- Lower body of a 15 g toy quadcopter; holds battery and motor feet. 100,000 a year. Tools open straight, no slides; walls from 0.9 mm.
- Datum: centre of the frame board's underside, z up, mm.
- Board: X-shaped, 20.6 across waists, flanks R15.5, ends R4.8 about the motor axes, x, y = ±16.5. A lamp at each end must shine out.
- Motors: Ø6, feet at z -7.9; two Ø0.4 leads rise on the inner side. Reaction 0.26 mN m each, 0.8 with a jammed propeller.
- Cell: at most 15.5 x 18.5 x 7.2, centred y 0.45, base z -9.25.
- Switch: y 8.6, 6.7 x 2.6 x 1.4; knob to y 11.4, travel 1.5 in x.
- Screws: 1.2 x 4, heads Ø2.1, from below at x, y = ±10.5.
- Guard lugs: outward on diagonals, R5.35 from motor axes, 26° wide; hold at z 2.3, release by hand.
- Landing gear: frame 1.1 thick against z -10.2, bars 1.4 wide centred x, y = ±6.8; Ø1.8 eyes at (0, ±6.8). Fingernail release.

This piece has to fit seven neighbours from a mould without slides, so I mould it in ABS, stiff enough for a body and springy enough for small clips. Walls are 0.95 mm, 1.05 mm in the belly's sides.

Ribs narrow the belly to 15.8 mm, which centres the widest cell, and their ramps lead it in. Each motor stands in a four-legged cage. Three crush ribs reach 0.1 mm inside the can's radius and stop it turning. The fourth leg is wider and has a 1.2 mm groove for the two leads, with a funnel on top. In a leg 2.9 mm wide, the walls beside this groove would come down to 0.83 mm, and to 0.79 mm at the foot of the funnel, under the 0.9 mm asked; 3.1 mm would still leave only 0.89 mm there. So the leg is 3.4 mm wide, which makes them 1.04 mm at that place and leaves some to spare for the funnel's corners higher up.

Each guard lug snaps under a loop at R5.0, clear of the board's R4.8 end. The lug opens it by about 0.3 mm. The wall behind is cut away to 2.5 mm below the rim, which gives the loop's legs length to bend.

Two Ø1.5 pegs locate the landing gear and two barbed hooks hold it. Windows in the floor above the barbs let the mould form them without slides.

The model, in CadQuery:

```python
"""Lower shell."""

import math
import cadquery as cq

ROTOR = 16.5  # each rotor axis from the middle, in x and in y
ARM = ROTOR * math.sqrt(2)
BOARD_Z = 14
WAIST, FLANK_R, FLANK_ARC, POD_R, POD_BLEND = 10.3, 15.5, 54, 4.8, 0.8  # the outline of board and shells
WALL = 0.95
DRAFT = 1
RIB_T = 0.9
PLAY = 0.2
MOTOR_D = 6
MOTOR_Z = 6.1
CAGE_FIT = 0.2
CRUSH_H = 1.6
CROWN_AT = (0, 3.5, 10.5)
HULL = ((-7, -7, -4, -1.8), 0.6, 0.85, 0.1)
SCREW_AT = 10.5  # x = y
SEAT_T, SEAT_HOLE_D, WELL_D, WELL_BOSS_D = 1.3, 1.4, 2.5, 4.6
BELLY_W, BELLY_R, BELLY_Z, BELLY_EDGE = 18.8, 1.5, 3.8, 0.6
BELLY_L, BELLY_Y, BELLY_WALL, FLOOR_T = 20.7, 0.45, 1.05, 0.95  # longer toward the tail, for the cell with its protection board
CONE_H, CONE_R, CAGE_R, LEG_W, LEG_R, LEG_EDGE = 3.4, 4.05, 3.98, 2, 0.6, 0.45
DUCT_R, DUCT_W, DUCT_EDGE, GROOVE_R, GROOVE_W = 4.55, 3.4, 0.8, 3.65, 1.2  # the inner leg, which hides the motor leads; the walls beside its funnel set its width
FUNNEL_W, FUNNEL_H = 2.6, 3.5  # leads them into their groove
CLIP_R, CLIP_T, CLIP_H, CLIP_CATCH, CLIP_ARC, WINDOW_ARC = 5, 1, 3.3, 2.3, 94, 72  # heights from the rim
CLIP_ROOT, CLIP_ROOT_T, CLIP_LEAN, CLIP_LEAD, CLIP_FILLET = 2.5, 1.2, 0.65, 0.25, 0.8  # its legs stand free this far below the rim, and thicken to their roots
NOTCH_ARC = 116  # of the wall behind it
VENT_D, VENT_RING, VENT_W, VENT_ARC = 3.6, 4.2, 1.3, 45
PEG_Y, PEG_D, PEG_H, PEG_TIP = 6.8, 1.5, 2.5, 0.6
HOOK_W, HOOK_T, HOOK_H, HOOK_BARB, HOOK_GAP, HOOK_TIP, HOOK_BACK = 2.4, 1, 2.8, 0.4, 0.15, 0.5, 70
CELL_RIB_Y, CELL_RIB_H, CELL_RAMP, CELL_PLAY = 3.5, 3, 1.5, 0.4
EYE_H = 1.7
BAR_W = 1.4
BAR_T = 1.1
HOOK_X = PEG_Y - BAR_W / 2 - HOOK_GAP
CELL_W = 15
SWITCH_SLOT_W, SWITCH_SLOT_H = 9.3, 1.7


def tan(degrees):
    return math.tan(math.radians(degrees))


def on_arms(tool, radius=ARM):
    """The tool on all four diagonals, this far from the middle, with its x pointing outward."""
    return cq.Workplane().polarArray(radius, 45, 360, 4).eachpoint(lambda loc: tool.val().moved(loc))


def turned(*points):
    """A solid of revolution about z, through (radius, height) points."""
    return cq.Workplane("XZ").polyline(points).close().revolve(360, (0, 0, 0), (0, 1, 0))


def rounded(width, length, radius):
    return cq.Sketch().rect(width, length).vertices().fillet(radius)


def wedge(arc, start, end):
    """A wedge about +x, drafted from the height start to the height end."""
    points = [(0, 0), (2 * POD_R, -2 * POD_R * tan(arc / 2)), (2 * POD_R, 2 * POD_R * tan(arc / 2))]
    return cq.Workplane(origin=(0, 0, start)).polyline(points).close().extrude(end - start, taper=DRAFT)


def bezier_point(points, t):
    """The point at t on the cubic with these four control points."""
    weights = ((1 - t) ** 3, 3 * t * (1 - t) ** 2, 3 * t**2 * (1 - t), t**3)
    return sum((point * weight for point, weight in zip(points, weights)), cq.Vector(0, 0, 0))


def pillow(crown, shoulder, full, lean, wall=0):
    """A smooth X-shaped body on z = 0: eight mirrored patches, each from half a flank up to the crown line of an arm. With wall, the room in it."""
    radius, arc = FLANK_R + wall, math.radians(FLANK_ARC)
    handle = 4 / 3 * math.tan(arc / 4) * radius
    start = cq.Vector(0, WAIST - wall, 0)
    end = cq.Vector(radius * math.sin(arc), WAIST + FLANK_R - radius * math.cos(arc), 0)
    rim = [start, start + cq.Vector(handle, 0, 0), end - cq.Vector(math.cos(arc), math.sin(arc), 0) * handle, end]
    net = []
    for foot, at, height in zip(rim, (*CROWN_AT, (end.x + end.y) / 2), crown):
        top, inward = cq.Vector(0, 0, height - math.copysign(wall, height)), cq.Vector(at, at, 0) - foot
        net.append([foot, foot + inward.normalized() * lean + top * shoulder, foot + inward * (1 - full) + top, foot + inward + top])
    for k in (1, 2):  # no crease where two patches meet at the waist
        slope = (net[0][k] - net[0][k - 1]) * (k * CROWN_AT[1] / (3 * net[0][2].y))
        net[1][k] = net[0][k] + cq.Vector(handle + 0.4 * k, 0, 0) - slope

    steps = [i / 30 for i in range(31)]
    columns = list(zip(*net))
    grid = [[bezier_point([bezier_point(column, u) for column in columns], v) for v in steps] for u in steps]
    patch = cq.Face.makeSplineApprox(grid, tol=1e-3, minDeg=3, maxDeg=8)

    flank = cq.Workplane(obj=patch).edges(">Z").val()
    side = cq.Workplane(obj=patch).edges(">X").val()
    cut = cq.Edge.makeLine(end, cq.Vector(end.y, end.x, 0))
    tip = cq.Face.makeFromWires(cq.Wire.assembleEdges([side, side.mirror(cq.Vector(1, -1, 0)), cut]))

    def round_z(*shapes):
        return [shape.rotate(cq.Vector(0, 0, 0), cq.Vector(0, 0, 1), 90 * k) for shape in shapes for k in range(4)]

    base = cq.Face.makeFromWires(cq.Wire.assembleEdges(round_z(flank, flank.mirror("YZ"), cut)))
    shell = cq.Shell.makeShell([*round_z(patch, patch.mirror("YZ"), tip), base])
    return cq.Workplane(obj=cq.Solid.makeSolid(shell))


def arm_seams(part):
    """The edges in which the arms run into the pods."""
    seams = []
    for edge in part.edges().vals():
        middle = edge.positionAt(0.5)
        from_axis = math.hypot(abs(middle.x) - ROTOR, abs(middle.y) - ROTOR)
        if edge.geomType() == "BSPLINE" and CAGE_R < from_axis < POD_R and abs(middle.z) > 0.01:
            seams.append(edge)
    return seams


def motor_seat():
    """The room for a motor in its cage: a funnel and a drafted guide, with a sharp crush rib at the foot of three legs."""
    floor, bore = MOTOR_Z - BOARD_Z, MOTOR_D / 2
    ribs = (
        cq.Workplane(origin=(0, 0, floor))
        .polarArray(bore + (math.sqrt(2) - 0.5) * CAGE_FIT, -90, 180, 3)
        .polygon(4, 2 * CAGE_FIT * math.sqrt(2))
        .extrude(CRUSH_H)
        .faces(">Z").edges().chamfer(CAGE_FIT / 2)
    )
    return turned((0, 0), (POD_R - WALL, 0), (bore + 0.07, WALL - CONE_H), (bore, floor), (0, floor)).cut(ribs)


def clip_notch():
    """The wall is cut away behind each clip: its legs can bend, and the lamp shines out."""
    ring = turned((MOTOR_D / 2, 0), (CLIP_R, 0), (CLIP_R - CLIP_LEAN, -CLIP_ROOT), (MOTOR_D / 2, -CLIP_ROOT))
    return ring.intersect(wedge(NOTCH_ARC, 0, -CLIP_ROOT))


def make_clip():
    """A wide loop that rises past the board and drops over the guard's lug; band and legs share the bending."""
    outer, draft, heel = CLIP_R + CLIP_T, CLIP_H * tan(DRAFT / 2), (CLIP_R + CLIP_T - CLIP_LEAN - CLIP_ROOT_T, -CLIP_ROOT)
    points = [
        (CAGE_R - CLIP_FILLET, -CLIP_ROOT), (CAGE_R, 0.05 - CONE_H), (outer - CLIP_LEAN, -CLIP_ROOT), (outer, -CLIP_LEAD), (outer, 0), (outer - draft, CLIP_H),
        (CLIP_R + CLIP_LEAD, CLIP_H), (CLIP_R + draft, CLIP_H - 2 * CLIP_LEAD), (CLIP_R, 0), heel,
    ]
    section = cq.Sketch().polygon([*points, points[0]]).vertices(cq.selectors.NearestToPointSelector((*heel, 0))).fillet(CLIP_FILLET)
    return (
        cq.Workplane("XZ").placeSketch(section).revolve(360, (0, 0, 0), (0, 1, 0))
        .intersect(wedge(CLIP_ARC, 0, CLIP_H).union(wedge(CLIP_ARC, 0, -CONE_H)))
        .cut(wedge(WINDOW_ARC, -CONE_H, CLIP_CATCH))
    )


def make_lower_shell():
    """Origin: the middle of the rim, which lies under the board."""
    belly, seat = BELLY_Z - BOARD_Z, MOTOR_Z - BOARD_Z
    foot = seat - BELLY_WALL
    box = (
        cq.Workplane(origin=(0, BELLY_Y, belly))
        .placeSketch(rounded(BELLY_W, BELLY_L, BELLY_R))
        .extrude(-belly - WALL, taper=-DRAFT)
        .faces("<Z").edges().fillet(BELLY_EDGE)
    )
    # two legs of a cage and the bar between them, under the motor
    stirrup = (
        cq.Workplane(origin=(0, 0, -WALL))
        .placeSketch(rounded(2 * CAGE_R, LEG_W, LEG_R))
        .extrude(foot + WALL, taper=DRAFT / 2)
        .faces("<Z").edges().fillet(LEG_EDGE)
    )
    duct_l = DUCT_R - MOTOR_D / 4
    duct = (
        cq.Workplane(origin=(duct_l / 2 - DUCT_R, 0, -WALL))
        .placeSketch(rounded(duct_l, DUCT_W, DUCT_EDGE))
        .extrude(foot + WALL, taper=DRAFT / 2)
        .faces("<Z").edges().fillet(LEG_EDGE)
    )

    # a side bar of the landing gear rides up the ramp and springs behind the barb; a fingernail lifts it off again
    tip, barb = HOOK_X + HOOK_GAP + HOOK_BARB, -BAR_T - HOOK_BARB / tan(HOOK_BACK)
    hooks = (
        cq.Workplane("XZ", origin=(0, 0, belly))
        .polyline([
            (HOOK_X - HOOK_T, 0), (HOOK_X - HOOK_T, -HOOK_H), (HOOK_X - HOOK_T + HOOK_TIP, -HOOK_H), (tip, barb - 0.1), (tip, barb),
            (HOOK_X, HOOK_GAP / tan(HOOK_BACK) - BAR_T), (HOOK_X, 0),
        ])
        .close()
        .extrude(HOOK_W / 2, both=True)
        .mirror("YZ", union=True)
    )
    # the openings in the belly's floor over the hooks' barbs
    hook_windows = (
        cq.Workplane(origin=(HOOK_X + HOOK_T / 2, 0, belly + FLOOR_T))
        .rect(HOOK_T, HOOK_W + PLAY)
        .extrude(-(FLOOR_T + BAR_T + HOOK_BARB))
        .mirror("YZ", union=True)
    )

    # ribs centre the cell, and lead it in
    face = CELL_W / 2 + CELL_PLAY
    ribs = (
        cq.Workplane("XZ", origin=(0, CELL_RIB_Y, belly + FLOOR_T))
        .polyline([(face, 0), (BELLY_W / 2, 0), (BELLY_W / 2, CELL_RIB_H), (face + CELL_RAMP / 2, CELL_RIB_H), (face, CELL_RIB_H - CELL_RAMP)])
        .close()
        .extrude(RIB_T / 2, both=True)
        .mirror("YZ", union=True)
        .mirror("XZ", union=True)
    )

    # for the motor leads, with a funnel at the top
    half = [(GROOVE_W / 2 + seat * tan(DRAFT / 2), seat), (GROOVE_W / 2, -FUNNEL_H), (FUNNEL_W / 2, 0)]
    groove = (
        cq.Workplane("YZ")
        .polyline([*half, *[(-y, z) for y, z in reversed(half)]])
        .close()
        .extrude(-GROOVE_R)
        .intersect(cq.Workplane().rect(2 * GROOVE_R, 2 * FUNNEL_W).extrude(seat, taper=DRAFT / 2))
    )

    cell_room = (
        cq.Workplane(origin=(0, BELLY_Y, belly + FLOOR_T))
        .placeSketch(rounded(BELLY_W - 2 * BELLY_WALL, BELLY_L - 2 * BELLY_WALL, BELLY_R - BELLY_WALL))
        .extrude(-belly - 2 * WALL, taper=-DRAFT)
        .faces("<Z").edges().fillet(WALL / 3)
    )
    well_boss = turned((0, 0), (WELL_BOSS_D / 2, 0), (WELL_BOSS_D / 2 + 2 * CONE_H * tan(DRAFT), -2 * CONE_H), (0, -2 * CONE_H))
    room = pillow(*HULL, WALL).union(cell_room).cut(on_arms(well_boss, SCREW_AT * math.sqrt(2))).cut(ribs)

    pod = turned((0, 0), (POD_R, 0), (CONE_R, -CONE_H), (0, -CONE_H))
    shell = pillow(*HULL).union(on_arms(pod))
    shell = shell.newObject(arm_seams(shell)).fillet(POD_BLEND)
    shell = (
        shell.union(box)
        .union(on_arms(stirrup))
        .union(on_arms(stirrup.rotate((0, 0, 0), (0, 0, 1), 90)))
        .union(on_arms(duct))
        .cut(room)
        .cut(on_arms(motor_seat()))
        .cut(on_arms(groove))
        .cut(on_arms(clip_notch()))
        .union(on_arms(make_clip()))
    )

    # slot for the switch
    shell = shell.cut(cq.Workplane(origin=(0, WAIST, 0)).rect(SWITCH_SLOT_W, 4 * WALL).extrude(-SWITCH_SLOT_H))

    # screw wells
    well = turned((0, 0), (SEAT_HOLE_D / 2, 0), (SEAT_HOLE_D / 2, -SEAT_T), (WELL_D / 2, -SEAT_T), (WELL_D / 2 + 0.1, -2 * CONE_H), (0, -2 * CONE_H))
    shell = shell.cut(on_arms(well, SCREW_AT * math.sqrt(2)))

    # vents under the cell
    c, s = math.cos(math.radians(VENT_ARC / 2)), math.sin(math.radians(VENT_ARC / 2))
    inner, outer = VENT_RING - VENT_W / 2, VENT_RING + VENT_W / 2
    end_x, end_y = VENT_RING * c - VENT_W / 2 * s, VENT_RING * s + VENT_W / 2 * c
    vent = (
        cq.Workplane(origin=(0, 0, belly))
        .moveTo(inner * c, -inner * s)
        .threePointArc((inner, 0), (inner * c, inner * s))
        .threePointArc((end_x, end_y), (outer * c, outer * s))
        .threePointArc((outer, 0), (outer * c, -outer * s))
        .threePointArc((end_x, -end_y), (inner * c, -inner * s))
        .close()
        .extrude(FLOOR_T)
    )
    shell = shell.cut(cq.Workplane(origin=(0, 0, belly)).circle(VENT_D / 2).extrude(FLOOR_T)).cut(on_arms(vent, 0))

    # two pegs locate the landing gear, and two hooks hold it
    peg = turned((0, 0), (PEG_D / 2, 0), (PEG_D / 2, -EYE_H), (PEG_TIP / 2, -PEG_H), (0, -PEG_H))
    for y in (PEG_Y, -PEG_Y):
        shell = shell.union(peg.translate((0, y, belly)))
    return shell.cut(hook_windows).union(hooks)


result = make_lower_shell()
```
